A furnace lid is swung aside by hand, and rubber buffers cushion both ends of the swing. They grip a stop arm from either side. This part holds one buffer to the mast, a flat upright steel plate.

The buffer's stud is level, parallel to the mast and 35 mm from its face. It is M10 and 40 mm long, and starts at the buffer's back, 43 mm from the stop arm's centre plane. A nut 8.4 mm high goes on either side of this part, and with them the buffer must be adjustable by 4 mm each way. The buffer is fitted with its nuts already on the stud, and can only come in from below. A collar on the mast begins 23.5 mm above the stud's axis.

A push of 200 N at the handle, 1700 mm from the pivot, reaches the buffer at 130 mm: 200 x 1700 / 130 = 2.6 kN along the stud. Each furnace has two, so 60 a year.

The buffer pushes square to this lug with 2.6 kN, 35 mm out from the mast, so the lug works as a short cantilever bent across its thickness.

I cut it from 12 mm S235 plate, 50 mm high, to be welded to the mast by its edge. At the root the stress is 2600 x 35 / (50 x 12² / 6) = 76 MPa, about a third of yield. The thickness also suits the stud: 40 - 12 - 2 x 8.4 leaves 11 mm, enough for 4 mm of adjustment each way.

A slot 11 mm wide runs from the stud's place down through the lower edge. A closed hole would mean taking the nuts off and threading the stud in sideways, where the stop arm is in the way.

The top edge lies 20 mm above the stud, 3.5 mm under the collar. The free end stands 25 mm past the stud, and its corners are rounded to 8 mm.

The model, in OpenSCAD:

```openscad
// Buffer lug. About the buffer's stud, which comes in by the open slot from below.

$fn = 96;

COLUMN_X = -910;
MAST_X = -745;
STOP_BLOCK = 40;
STOP_FILLET = 8;
BUFFER_R = 130;
BUFFER_STUD = 10;
BUFFER_LUG = 50;
BUFFER_LUG_T = 12;

top = STOP_BLOCK / 2;
slot = BUFFER_STUD + 1;
left = -BUFFER_LUG / 2;
right = MAST_X - COLUMN_X - BUFFER_R;

// Plate with its two left corners rounded
module plate() {
    hull() {
        for (y = [top - STOP_FILLET, top - BUFFER_LUG + STOP_FILLET])
            translate([left + STOP_FILLET, y])
                circle(r = STOP_FILLET);
        translate([left + STOP_FILLET, top - BUFFER_LUG])
            square([right - left - STOP_FILLET, BUFFER_LUG]);
    }
}

// Slot for the stud, open at the bottom
module stud_slot() {
    hull()
        for (y = [0, -BUFFER_LUG])
            translate([0, y])
                circle(d = slot);
}

module lug() {
    rotate([90, 0, 0])
        linear_extrude(height = BUFFER_LUG_T, center = true)
            difference() {
                plate();
                stud_slot();
            }
}

lug();
```
